All breakers and bus bars of a panelboard are built up on one carrier, which is then lowered into the cabinet between lips 345 mm apart. Design that carrier. x and y start at the cabinet's middle, z at its back; its floor's inner face is at z = 1.5.

- Cabinet: M6 studs with levelling nuts at x = ±68, y = -290 and 275.
- At z = 9, with M4 screws: bus supports at x = ±55, y = -106 ±30 and again 101.6 mm above and below; the main's bracket, 160 mm wide, at x = ±69, y = 122 and 222. Its screws reach down to z = 2.2.
- At z = 26: the branch breakers' heels, x = 102.5 to 107. M4 at x = ±119 for their retainers (y = -236, -106, 24) and for the front's brackets (y = -285 ±6.5, 270 ±6.5).
- Earth jumper: M6 at x = 0, y = -290.

Worst load: 100 N along y on the main's handle, at z = 100. Dry, indoors; 2,000 a year.

The neighbours ask for two levels, 17 mm apart. A hat section gives both from one sheet, and its two upright webs stiffen it lengthwise. I cut it from 1.5 mm galvanised steel on a turret punch and bend it. The bare zinc lets the jumper's stud earth it.

The floor is 176 mm wide inside, so the 160 mm bracket fits. The shoulders reach x = ±128, which leaves 9 mm outside the screws. At 595 mm long, the pan runs past its outermost studs by 15 mm.

Its back stands at z = 7.5, and the lowest screws end 0.7 mm above the cabinet's floor.

Thirty M4 screws hold everything. Plain sheet would give each 1.5 / 0.7 = 2 turns of thread, so the punch draws a collar 1.3 mm high at each of their holes, which makes it 4. The handle's 100 N acts 91 mm above the floor: 9,100 N·mm. Over the bracket's 100 mm that is 91 N on two screws, 46 N each.

The stud holes are 7 mm, for easy lowering.

The model, in CadQuery:

```python
"""Mounting pan. A hat section: the floor carries bus and main, the shoulders the branches' heels. Its back lies on z = 0."""

import cadquery as cq

SHEET = 1.5
SIDES = (-1, 1)
COLLAR = 1.3
STUD_D = 6  # M6 clinch studs, and their holes
M4 = 4

COLUMN_Y = -106
WING_YS = (-285, 270)
POLE_PITCH = 25.4
BRANCH_Z = 26
MAIN_Y = 172
PAN_Z, PAN_FLOOR_W, PAN_W, PAN_ENDS = 7.5, 176, 256, (-305, 290)
PAN_STUD_X, PAN_STUD_YS, PAN_STUD_HOLE = 68, (-290, 275), 7
PAN_STUDS = [(i * PAN_STUD_X, y) for y in PAN_STUD_YS for i in SIDES]
PAN_SCREW_X = 119
POST_SCREW_Y = 6.5
POST_SCREWS = [(i * PAN_SCREW_X, y + j * POST_SCREW_Y) for y in WING_YS for i in SIDES for j in SIDES]
RETAINER_SCREW_YS = (-130, 0, 130)
RETAINER_SCREWS = [(i * PAN_SCREW_X, COLUMN_Y + y) for i in SIDES for y in RETAINER_SCREW_YS]
SADDLE_HOLES = (138, 100)
SADDLE_SCREWS = [(i * SADDLE_HOLES[0] / 2, MAIN_Y + j * SADDLE_HOLES[1] / 2) for i in SIDES for j in SIDES]
SUPPORT_L = 4 * POLE_PITCH
SUPPORT_HOLES = (110, 60)
SUPPORT_YS = [COLUMN_Y + k * SUPPORT_L for k in (-1, 0, 1)]
SUPPORT_SCREWS = [(i * SUPPORT_HOLES[0] / 2, y + j * SUPPORT_HOLES[1] / 2) for y in SUPPORT_YS for i in SIDES for j in SIDES]
BOND_STUD = (0, PAN_STUD_YS[0])


def discs(d, places, start, end):
    """Round bars of diameter d, between two heights."""
    return cq.Workplane("XY").workplane(offset=start).pushPoints(places).circle(d / 2).extrude(end - start)


x, floor, shoulder = (PAN_FLOOR_W + SHEET) / 2, SHEET / 2, BRANCH_Z - PAN_Z - SHEET / 2
t = SHEET / 2
bend = 1.5 * SHEET  # radius of the sheet's middle line; the inside radius is one thickness

# Half of the hat section, mirrored
pan = (
    cq.Workplane("XZ")
    .workplane(offset=-PAN_ENDS[1])
    .moveTo(0, floor - t)
    .lineTo(x - bend, floor - t)
    .tangentArcPoint((x + t, floor + bend), relative=False)
    .lineTo(x + t, shoulder - bend)
    .tangentArcPoint((x + bend, shoulder - t), relative=False)
    .lineTo(PAN_W / 2, shoulder - t)
    .lineTo(PAN_W / 2, shoulder + t)
    .lineTo(x + bend, shoulder + t)
    .tangentArcPoint((x - t, shoulder - bend), relative=False)
    .lineTo(x - t, floor + bend)
    .tangentArcPoint((x - bend, floor + t), relative=False)
    .lineTo(0, floor + t)
    .close()
    .extrude(PAN_ENDS[1] - PAN_ENDS[0])
    .mirror("YZ", union=True)
)

for z, places in ((floor, SUPPORT_SCREWS + SADDLE_SCREWS), (shoulder, POST_SCREWS + RETAINER_SCREWS)):
    pan = pan.union(discs(M4 + SHEET, places, z - SHEET / 2 - COLLAR, z))
    pan = pan.cut(discs(M4, places, -BRANCH_Z, BRANCH_Z))
pan = pan.cut(discs(PAN_STUD_HOLE, PAN_STUDS, -BRANCH_Z, BRANCH_Z))
pan = pan.cut(discs(STUD_D, [BOND_STUD], -BRANCH_Z, BRANCH_Z))

result = pan
```
